- A steel pin, 5 mm in diameter, pushes a drawer open by 20 mm. This part guides the pin and backs up its spring.
- Datum: underside of a 6 mm aluminium deck, from which the part hangs. The pin runs level, 12 below it.
- The deck has two 4.5 mm holes, 8 either side of the pin's axis, open to screws from above.
- The spring, 7.5 outside, sits round the pin and presses on the part's front with 8 N when the drawer is shut.
- At the end of the stroke a 9 mm clip on the pin lands on the part's rear face.
- The drawer's side wall passes beneath, 28 below the deck.
- Dry indoor use, a few strokes a day, no greasing. Yearly need: 300.

The pin must slide without grease under a light load, so the block is acetal and needs no separate bush. It is a plain milled piece, 26 x 16 x 19 mm.

The bore is 5.1 mm, 0.1 mm over the pin, and 16 mm long. That is three diameters, enough to keep the pin from cocking. The spring and the clip are both wider than the bore, so the flat end faces serve as spring seat and stop.

Two M4 threads go right through, 8 mm either side of the bore, and leave 3.4 mm of wall beside it. Below the bore 4.4 mm of material remains, and the block ends 9 mm above the drawer's wall.

The part in build123d (millimetres):

```python
"""Ejector guide."""

from build123d import *

UP = (0, 0, 1)
RIGHT = (1, 0, 0)
BACK = (0, 1, 0)
SIDES, CUT = (-1, 1), Mode.SUBTRACT


def grid(dx, dy, x=0, y=0):
    """The corners of a rectangle about x, y, or a pair of points if one side is 0."""
    return sorted({(x + i * dx / 2, y + j * dy / 2) for i in SIDES for j in SIDES})


def at(x, y, z, way=UP, x_dir=None):
    return Location(Plane((x, y, z), x_dir or (BACK if way[0] else RIGHT), way))


def on(points, z, way=UP, frame=Location()):
    return [frame * at(x, y, z, way) for x, y in points]


DECK_Z = 280
EJECTOR_Z = 268
GUIDE_L = 16
GUIDE_BOLTS = grid(16, 0)


def box(x0, x1, y0, y1, z0, z1, mode=Mode.ADD, r=0):
    """A block between limits, its upright corners rounded by r."""
    with BuildPart(mode=Mode.PRIVATE) as block:
        with Locations((x0, y0, z0)):
            Box(x1 - x0, y1 - y0, z1 - z0, align=Align.MIN)
        if r:
            fillet(block.edges().filter_by(Axis.Z), r)
    add(block.part, mode=mode)


def slab(length, width, z0, z1, mode=Mode.ADD, r=0):
    box(-length / 2, length / 2, -width / 2, width / 2, z0, z1, mode, r)


def rod(d, z0, z1, places=((0, 0),), mode=Mode.ADD):
    with Locations(*places), Locations((0, 0, (z0 + z1) / 2)):
        Cylinder(d / 2, z1 - z0, mode=mode)


def holes(d, depth, places):
    rod(d, -depth, 0, places, CUT)


with BuildPart() as guide:
    slab(26, GUIDE_L, -19, 0, r=2)
    holes(4, 19, on(GUIDE_BOLTS, 0))
    holes(5.1, GUIDE_L, [at(0, GUIDE_L / 2, EJECTOR_Z - DECK_Z, BACK)])

result = guide.part
```
